A drone's rescue parachute is packed in an upright tube and thrown out by a spring of over 100 N. Design the lid, 60 a year. Heights are from the tube's upper end.

- The tube's metal rim is 123 mm outside with a 116.2 bore, chamfered 0.5 at the top, and its top face is at 8.
- A 3 mm hinge pin crosses the rim 65.5 from the centre, at height 5. The gap for the lid's knuckle is 8.6 wide, starts 60 from the centre and has its floor at 1.
- A bought ring of soft sponge cord, 112.6 inside and 2.5 thick, must hold the lid shut with about 25 N by gripping the rim's bore. It needs about 30% squeeze.
- Packed cords reach height 6 within a radius of 46. Four 2 mm cords leave side by side through a notch in the rim whose floor is at 0.5.
- The rising canopy pushes the lid open, past upright. It must never jam.
- It must also open by hand, outdoors, for packing.

The lid combines a thin cover, a grooved plug, a knuckle and a finger tab. At 60 a year I print it in PA12 powder as one piece, with no mould. The material is tough enough to be thrown open.

The cover is 2 mm thick and 119 mm across, resting on the rim. Below it a hollow plug, 114.6 mm across, enters the bore with 0.8 mm of play all round. Its groove has a 112.7 mm root, which leaves the 2.5 mm cord a gap of 1.75 mm: 30% squeeze. The groove is only 0.95 mm deep, less than half the cord, so the ring is stuck in with silicone adhesive and cannot roll out as the lid is shut.

The plug ends at height 2.8. That leaves 2.3 mm over the notch's floor for the 2 mm cords, and puts the plug's edge only 2.2 mm below the hinge axis. As the lid swings, the far edge moves outward by just a few hundredths, so it cannot bind there. Beside the hinge it could: with 0.4 mm of play all round, the lip under the groove would pass the rim's chamfer with only 0.08 mm to spare, while the lid can shift 0.15 mm on its loose pin and a powder print can be out by 0.2 to 0.3 mm. The 0.8 mm of play leaves 0.48 mm there, more than both together. Inside, the plug is open, clear of the packed cords.

The knuckle is 8 mm wide with a 3.3 mm hole, loose on the pin. A 20 mm wide tab opposite stands 10 mm beyond the rim for a fingertip.

CAD program (CadQuery, mm):

```python
"""Canister lid."""

import cadquery as cq

CANISTER_D = 118
CANISTER_WALL = 1
CANISTER_BORE = CANISTER_D - 2 * CANISTER_WALL
RIM_D = 123
RIM_BORE = CANISTER_BORE + 0.2
RIM_LIP = 8
HINGE_R = 65.5
HINGE_Z = 5
KNUCKLE_W = 8
HINGE_D = 3
LID_T = 2
LID_PLUG_Z = 2.8
LID_RING = (112.6, 2.5)
LID_RING_Z = 5.3
LID_SQUEEZE = 0.3
LID_TAB = (10, 20)


plug, top, root = RIM_BORE / 2 - 0.8, RIM_LIP + LID_T, RIM_BORE / 2 - (1 - LID_SQUEEZE) * LID_RING[1]  # the plug's play lets its lip swing clear of the rim beside the hinge

lid = (
    cq.Workplane("XZ")
    .polyline([
        (0, RIM_LIP),
        (plug - 3.5, RIM_LIP),
        (plug - 3.5, LID_PLUG_Z),
        (plug - 0.4, LID_PLUG_Z),
        (plug, LID_PLUG_Z + 0.4),
        (plug, LID_RING_Z - 1.5),
        (root, LID_RING_Z - 1.5),
        (root, LID_RING_Z + 1.5),
        (plug, LID_RING_Z + 1.5),
        (plug, RIM_LIP),
        (RIM_D / 2 - 2, RIM_LIP),
        (RIM_D / 2 - 2, top - 1),
        (RIM_D / 2 - 3, top),
        (0, top),
    ])
    .close()
    .revolve(360, (0, 0), (0, 1))
)

tab = (
    cq.Workplane("XY", origin=(-RIM_D / 2, 0, RIM_LIP))
    .rect(2 * LID_TAB[0], LID_TAB[1])
    .extrude(LID_T)
    .edges("|Z")
    .fillet(5)  # for a fingertip
)

knuckle = (
    cq.Workplane("XZ")
    .moveTo(plug - 6, RIM_LIP)
    .lineTo(HINGE_R - 3.5, RIM_LIP)
    .lineTo(HINGE_R - 3.5, HINGE_Z)
    .threePointArc((HINGE_R, HINGE_Z - 3.5), (HINGE_R + 3.5, HINGE_Z))
    .lineTo(HINGE_R + 3.5, top - 1)
    .lineTo(HINGE_R + 1.5, top + 1)
    .lineTo(plug - 6, top + 1)
    .close()
    .moveTo(HINGE_R, HINGE_Z)
    .circle((HINGE_D + 0.3) / 2)
    .extrude(KNUCKLE_W / 2, both=True)
)

result = lid.union(tab).union(knuckle)
```
